A robot's sensor mast slides inside a hollow column, 205 × 110 mm outside and 788 mm high. This is the column's inner half, to be joined to an outer half whose sides are 80 mm deep. From the rear edge and the foot, two slide guides need M5 screws at 20, 64 and 192 mm, at heights of 613 and 776 mm, and a grommet for a 44 mm hole sits at 40, 70 mm. On a 50 % slope the raised mast presses on the upper guide with about 260 N. The column stands outdoors in spray. Yearly need: 120.

Both guides hang on this wall alone, so it should be one flat, unbroken face. A channel folded from 3 mm DC01 gives that: a 205 mm web with two 30 mm sides, which meet the outer half's 80 mm sides in a straight butt weld away from the guides' face.

The bends have a 4 mm inside radius. The guides' six 5.5 mm holes are drilled in a jig after folding, so their places don't depend on the bends. The cable hole is cut with the outline.

At 788 mm the piece is too long to tumble, so its cut edges are broken 0.3 mm by hand, which also helps the paint to hold there. It is painted once the column is welded.

CAD program (CadQuery, mm):

```python
"""Inner column, drawn where it stands in the robot: its rear edge is at x = -290 and its foot at z = 429.6."""

from math import sqrt
import cadquery as cq

CLEAR = {3: 3.4, 4: 4.5, 5: 5.5, 6: 6.6, 8: 9, 10: 11, 12: 13.5}  # ISO 273 medium
EDGE_BREAK = 0.3  # on cut edges that a hand meets: small sheets are tumbled, long flat plates chamfer-milled, and long folded sheets dressed by hand with a flap disc
HULL_TOP = 400
RIM_T = 10
LID_T = 8
GASKET_GAP = 1.6
LID_TOP = HULL_TOP + RIM_T + GASKET_GAP + LID_T
COLUMN_X, COLUMN_Y, COLUMN_WIDTH, COLUMN_T, COLUMN_TOP, COLUMN_SEAM = (-290, -85), -206, 110, 3, 1218, 25
FOOT_T = 10
GUIDE_TOPS = (1055, COLUMN_TOP)
GUIDE_DEPTH = 25
GUIDE_SCREW_X = (-270, -226, -98)
COLUMN_CABLE_X, COLUMN_CABLE_Z, COLUMN_CABLE_D = -250, 500, 44

COLUMN_FOOT = LID_TOP + FOOT_T
GUIDE_SCREWS = [(x, top - GUIDE_DEPTH / 2) for top in GUIDE_TOPS for x in GUIDE_SCREW_X]

BEND_R = 4  # inside
bend_outer = BEND_R + COLUMN_T
rear, front = COLUMN_X
wall, seam = COLUMN_Y + COLUMN_WIDTH / 2, COLUMN_Y + COLUMN_SEAM
height = COLUMN_TOP - COLUMN_FOOT

# The wall between the bends, its cut ends broken
web = (
    cq.Workplane("XY", origin=(rear + bend_outer, wall - COLUMN_T, COLUMN_FOOT))
    .box(front - rear - 2 * bend_outer, COLUMN_T, height, centered=False)
    .edges("|X")
    .chamfer(EDGE_BREAK)
)

# Guide screws and cable hole, with the robot's x and z
inner_face = cq.Workplane("XZ", origin=(0, wall - COLUMN_T, 0))
web = (
    web.copyWorkplane(inner_face)
    .pushPoints(GUIDE_SCREWS)
    .hole(CLEAR[5], COLUMN_T)
    .copyWorkplane(inner_face)
    .pushPoints([(COLUMN_CABLE_X, COLUMN_CABLE_Z)])
    .hole(COLUMN_CABLE_D, COLUMN_T)
)
web = web.edges("%CIRCLE").edges(cq.selectors.RadiusNthSelector(-1)).chamfer(EDGE_BREAK)

# The rear flange, broken along its ends and its seam
flange = (
    cq.Workplane("XY", origin=(rear, seam, COLUMN_FOOT))
    .box(COLUMN_T, wall - bend_outer - seam, height, centered=False)
    .edges("|Y or (|Z and <Y)")
    .chamfer(EDGE_BREAK)
)

# The rear bend, drawn about its axis; its ends stay sharp
bend = (
    cq.Workplane("XY", origin=(rear + bend_outer, wall - bend_outer, COLUMN_FOOT))
    .moveTo(-bend_outer, 0)
    .threePointArc((-bend_outer * sqrt(0.5), bend_outer * sqrt(0.5)), (0, bend_outer))
    .lineTo(0, BEND_R)
    .threePointArc((-BEND_R * sqrt(0.5), BEND_R * sqrt(0.5)), (-BEND_R, 0))
    .close()
    .extrude(height)
)

side = flange.union(bend)
column = web.union(side).union(side.mirror("YZ", ((rear + front) / 2, 0, 0)))

result = column
```
